In the hub of a multicopter, each of three rotor arms is held between a pair of these upright parts, which stand between two horizontal plates 152.5 mm apart that reach 235 mm from the hub's axis. Measured outward from that axis and up from the lower plate, four M12 bolts cross at (104.7, 44.7), (97.7, 100.3), (208.9, 58.0) and (201.8, 113.6). The arm's two rotors pull up with 4,140 N in all, 1,697 mm out. At the aft arm a 16 mm bolt at (95, 137.5) also takes the rescue parachute's 35 kN, shared by the pair. Cable plugs fill the hub within 60 mm of the axis. The shop welds by hand, and 300 pieces are needed a year.

The arm's moment comes in as four bolt forces. About the middle of the bolts it is 4,140 N × 1.544 m = 6,390 N m, which, with the lift itself, loads the outer bolts with about 28 kN each, half of it in each cheek. In 6 mm plate that is roughly 190 MPa of bearing pressure, which 6061-T6 stands. The parachute bolt gives much the same: 17.5 kN over 16 × 6 mm is 182 MPa. Its hole lies only 15 mm below the upper plate, where the weld softens the metal to a tensile strength of about 165 MPa. The parachute pulls toward that plate, and the 15 mm of cheek in between would tear at 15 × 6 × 165 = 14.9 kN, short of the 17.5 kN. The plate, 8 mm thick, must take the other 2.6 kN. A strip of it only as wide as the cheek, held by the full welds 30 mm apart on either side of the bolt, is bent by 2,600 × 30 / 8 = 9,750 N mm, which is 152 MPa. So it holds for one opening, with little to spare, though the hole may stretch.

The cheek is a plain rectangle, 165 × 152.5 mm, cut by laser. It fills the height between the plates for welding along both edges. The parachute bolt's head and nut, 24 mm across, leave only 3 mm below the upper plate, and a usual 5 mm fillet would keep them off the cheek. So on the outside of the aft pair the weld is ground back to 2 mm for 30 mm above that bolt, which leaves 1 mm free. The nut is held with a flat upward while the bolt is turned by its head, as the nut's corners reach 13.9 mm from its centre and would strike even the ground weld. The cheek starts 70 mm from the axis, clear of the plugs, and ends flush with the plates, 26 mm beyond the outermost bolt.

Hand welding pulls plates out of line, so the holes are drilled through both cheeks after the hub is welded: 12.1 mm for the arm and 16.2 mm for the parachute. Until then all cheeks are alike, so one blank serves all six places. The program shows the parachute hole in every cheek, but only the aft pair needs it; the other four can go without.

CAD program (FreeCAD, mm):

```python
"""Hub cheek. x runs outward from the hub's axis, y is the height in the aircraft: the lower plate's top is at y = 1941.5."""

import math

import FreeCAD as App
import Part
from FreeCAD import Vector

SKIN = 1.5
ROOF_Z = 1932
POD_Z = 2158
HUB_Z = ROOF_Z + SKIN
HUB_TOP = 2102
HUB_T = 8
HUB_FACE = 235
BRIDLE_AT = (95, 2079)  # on the outside of the aft pair the weld above it is ground back to 2, to clear the bolt's head and nut
BRIDLE_BOLT = 16
ROOT_X = 250
ROOT_Z = 2033
KNEE_X = 1230
ARM_SLOPE = (POD_Z - ROOT_Z) / (KNEE_X - ROOT_X)
CHEEK_T = 6
SPAR_HOLE = 12.1
SPAR_BOLTS = [(x, z) for x in (-150, -45) for z in (-28, 28)]
Z = Vector(0, 0, 1)

SPAR_PLANE = App.Placement(Vector(ROOT_X, ROOT_Z, 0), App.Rotation(Z, math.degrees(math.atan(ARM_SLOPE))))
CHEEK_HOLES = [
    Part.makeCylinder(SPAR_HOLE / 2, CHEEK_T + 5, SPAR_PLANE.multVec(Vector(x, z, CHEEK_T / 2)), -Z)
    for x, z in SPAR_BOLTS
]
CHEEK_HOLES.append(Part.makeCylinder((BRIDLE_BOLT + 0.2) / 2, CHEEK_T + 7, Vector(*BRIDLE_AT, CHEEK_T / 2), -Z))

cheek = Part.makeBox(
    HUB_FACE - 70,
    (HUB_TOP - HUB_T) - (HUB_Z + HUB_T),
    CHEEK_T,
    Vector(70, HUB_Z + HUB_T, -CHEEK_T / 2),
)
cheek = cheek.cut(CHEEK_HOLES)

result = cheek
Part.show(result)
```
